Drive chains run along the inside of a conveyor's side member. Hands must be kept out from above, and the cover must come off for chain service.

Datum: middle of the member's top face, which is 50 mm wide and 6,000 mm long; "in" is toward the rollers.
- The chains lie 40 to 80 mm in, and rise 19 mm above the datum.
- An upright sheet below closes the chain space. It stands 87 to 89 mm in and ends 20 mm above the datum. The cover must lap it on the roller side.
- At each roller a turning hub, 44 mm across, runs out to the chains through a 50 mm wide notch in the top of that sheet. The hub's top is 2 mm above the datum.
- The roller bodies begin 112 mm in. Their tops are 46 mm above the datum, and boards slide over them.
- The member has M4 threads 6 mm out from its middle, two for each quarter of its length, 550 mm to each side of that quarter's middle.
- Sawdust and bark fall on it.
- 48 a year.

Four equal lengths cover the 6 m member, so one person can lift off the piece over a broken chain. Each is 1,496 mm long, which leaves 4 mm between neighbours.

The section is bent from 2 mm S235 sheet. A flat foot lies on the member. The sheet then rises, crosses over the chains and turns down. Its top is 39 mm above the datum, 7 mm below the rollers, so boards cannot catch it. Its underside clears the chains by about 18 mm.

The hanging lip stands 90 to 92 mm in, 1 mm outside the upright sheet, and laps it by 14 mm between the notches. It ends 6 mm above the datum, which leaves 4 mm over the turning hubs, so it must not be made deeper. It also stiffens the free edge.

Two 4.5 mm holes in the foot take M4 screws, reached from above. Laser cutting and three bends need no special tools at this volume. Both edges of the sheet's cut rim are broken by 0.5 mm, because the guard is handled bare. The screw holes are left as cut.

The model, in FreeCAD:

```python
"""Chain guard. The origin is on the member's top face, in the middle of its width and of the guard's own quarter; "in" is -x, and z is up."""

import math
import FreeCAD as App
import Part
from FreeCAD import Vector

DOWN = Vector(0, 0, -1)
BOTH = (-1, 1)
CLEAR = {4: 4.5, 5: 5.5, 6: 6.6, 8: 9, 10: 11, 12: 13.5, 16: 17.5}
EDGE_BREAK = 0.5  # on cut edges that a hand meets


def grid(xs, ys, zs):
    return [Vector(x, y, z) for x in xs for y in ys for z in zs]


def pair(half, middle=0):
    return (middle - half, middle + half)


GUARD_T = 2
GUARD_L = 1496
GUARD_LINE = [(24, 1), (-18, 1), (-18, 38), (-91, 38), (-91, 6)]
GUARD_HOLES = grid([6], pair(550), [GUARD_T])


def rods(d, way, points, length):
    """A cylinder from each point along way."""
    return [Part.makeCylinder(d / 2, length, point, way) for point in points]


def holes(shape, d, way, points, depth):
    return shape.cut(rods(d, way, points, depth))


def break_rim(sheet, t):
    """Breaks both edges of the cut rim of a sheet or plate of thickness t."""
    across = lambda edge: abs(edge.Length - t) < 0.01
    rim = [face for face in sheet.Faces if 2 * face.Area < t * face.OuterWire.Length and any(map(across, face.Edges))]
    return sheet.makeChamfer(EDGE_BREAK, [edge for face in rim for edge in face.Edges if not across(edge)])


def folded_section(line, t, radius):
    """Sheet of thickness t along a middle line in the XZ plane, bent to an inside radius."""
    points = [Vector(x, 0, z) for x, z in line]
    ways = [(b - a).normalize() for a, b in zip(points, points[1:])]
    lefts = [Vector(-way.z, 0, way.x) for way in ways]
    edges, starts, ends = [], [], []
    for side in BOTH:
        start = points[0] + lefts[0] * (side * t / 2)
        starts.append(start)
        for k in range(1, len(points) - 1):
            mitre = (lefts[k - 1] + lefts[k]) * (1 / (1 + lefts[k - 1].dot(lefts[k])))
            corner = points[k] + mitre * (side * t / 2)
            turn = math.copysign(1, lefts[k - 1].dot(ways[k]))
            r = radius if side == turn else radius + t
            reach = r * math.tan(ways[k - 1].getAngle(ways[k]) / 2)
            inward = (ways[k] - ways[k - 1]).normalize()
            a = corner - ways[k - 1] * reach
            b = corner + ways[k] * reach
            middle = corner + inward * (math.hypot(r, reach) - r)
            edges.append(Part.LineSegment(start, a).toShape())
            edges.append(Part.Arc(a, middle, b).toShape())
            start = b
        end = points[-1] + lefts[-1] * (side * t / 2)
        ends.append(end)
        edges.append(Part.LineSegment(start, end).toShape())
    edges.append(Part.LineSegment(*starts).toShape())
    edges.append(Part.LineSegment(*ends).toShape())
    return Part.Face(Part.Wire(Part.sortEdges(edges)[0]))


section = folded_section(GUARD_LINE, GUARD_T, GUARD_T)
guard = section.translated(Vector(0, -GUARD_L / 2, 0)).extrude(Vector(0, GUARD_L, 0))
guard = break_rim(guard, GUARD_T)
guard = holes(guard, CLEAR[4], DOWN, GUARD_HOLES, GUARD_T)

result = guard
Part.show(result)
```
